An outdoor floodlight needs a mounting that carries it off a wall or board and lets it tilt.

- The lamp offers two flat pads, 166.7 mm apart over their faces, each with an M6 thread on the tilt axis.
- Measured from that axis with the lamp upright: its frame, 192 wide, starts 20.5 in front and reaches 67.5 down and 146.5 up. The front face is 29.5 ahead. A cable gland ends 36 behind.
- On a wall, the lamp must turn from facing straight out to facing straight down.
- Fixing: two 4.8 mm tapping screws on 18 mm washers and spring washers, which with their heads stand 7.7 mm high, or anchors up to M8 at varying spacing.
- Loads: a 30 N gust at the face's centre, 39.5 above the axis, plus 13 N of weight, centred about 25 above it. Installers also lean on it.
- Rain and frost, all year.
- 60,000 a year.

The lamp has a threaded pad on each side, so a U of steel strip reaches both with one piece. S355MC, which takes tight bends, is cut from 4 mm strip, pierced and bent in a progressive die, and powder coated. It is 20 wide in the arms and bends, and 35 along the slots. The arms are 167 mm apart inside, which leaves 0.15 a side for the coats.

The pivot holes, 6.6 mm, stand 123 above the mounting face. The lamp's lower front edge swings on a radius of 74, so it passes the screw heads with 37 to spare. The arms' edges lie 10 mm from the axis, behind the frame, and let the lamp go 9 degrees past straight down.

Facing down, gust and weight make 30 x 0.1625 + 2 = 6.9 N m at the base. Half of that twists each end of the strip at about 37 MPa, against some 205 at yield.

An installer who leans on the lamp sets the thickness. About 85 N at the face's centre would bring a strip of 2.5 mm to yield, and 200 N, which makes 200 x 0.1625 + 2 = 34.5 N m, would take it to some 450 MPa. So the strip is 4 mm thick and the span 175, which keeps the arms 167 apart inside. With the fixings at the outer ends of the slots, 200 N twists it at about 185 MPa.

With anchors further in, the twist must pass the slots, where a base 20 wide would leave 5.5 mm of steel on each side, which would yield even at 4 mm. So the base widens to 35 along the slots, and narrows to 20 again before the bends. That leaves 13 mm on each side of a slot, 22 apart between centres. With anchors at the inner ends, half of the 34.5 N m then puts 17.25 / 0.022 = 784 N on each side, and bends it over 29.5 mm at no more than 784 x 29.5 / 2 / 34.7 = 333 MPa, against 355 at yield.

Two slots, 34 x 9, take M8 and varying spacing. They end 8 mm from the bends, so bending does not distort them. A centre hole of 11 is added.

The part in OpenSCAD (millimetres):

```openscad
/*
Bracket. z runs up from the mounting face; the tilt axis lies along x at z = PIVOT_HEIGHT.
*/

$fn = 96;

SPAN = 175;
STRIP_W = 20;
STRIP_T = 4;
BEND_R = 2.5;
PIVOT_HEIGHT = 123;
PIVOT_HOLE = 6.6;
CENTRE_HOLE = 11;
SLOT_W = 9;
SLOT_L = 34;
SLOT_X = 56;
BASE_W = 35;  // along the slots, so that the steel beside them carries the twist

top = PIVOT_HEIGHT + STRIP_W / 2;
eps = 0.01;

// upright rectangle on the x axis, its two lower corners rounded
module round_bottomed(width, r) {
    hull() {
        for (side = [-1, 1])
            translate([side * (width / 2 - r), r])
                circle(r);
        translate([-width / 2, r])
            square([width, top - r]);
    }
}

module inside() {
    translate([0, STRIP_T])
        round_bottomed(SPAN - 2 * STRIP_T, BEND_R);
}

// the strip seen along y, a little too wide until side_profile trims it
module bent_strip() {
    rotate([90, 0, 0])
        linear_extrude(STRIP_W + 2 * eps, center = true)
            difference() {
                round_bottomed(SPAN, BEND_R + STRIP_T);
                inside();
            }
}

module side_profile() {
    rotate([90, 0, 90])
        linear_extrude(2 * SPAN, center = true)
            difference() {
                hull()
                    for (end = [-1, 1])
                        translate([0, end * PIVOT_HEIGHT])
                            circle(d = STRIP_W);
                translate([0, PIVOT_HEIGHT])
                    circle(d = PIVOT_HOLE);
            }
}

// full width to the ends of the slots, then down to the strip's width before the bends
module wide_base() {
    linear_extrude(STRIP_T)
        hull() {
            square([2 * SLOT_X + SLOT_L, BASE_W], center = true);
            square([2 * SLOT_X + SLOT_L + BASE_W - STRIP_W, STRIP_W], center = true);
        }
}

module base_holes() {
    translate([0, 0, -eps])
        linear_extrude(STRIP_T + 2 * eps) {
            circle(d = CENTRE_HOLE);
            // for wall anchors to M8
            for (x = [-SLOT_X, SLOT_X])
                hull()
                    for (end = [-1, 1])
                        translate([x + end * (SLOT_L - SLOT_W) / 2, 0])
                            circle(d = SLOT_W);
        }
}

module bracket() {
    difference() {
        union() {
            intersection() {
                bent_strip();
                side_profile();
            }
            wide_base();
        }
        base_holes();
    }
}

bracket();
```
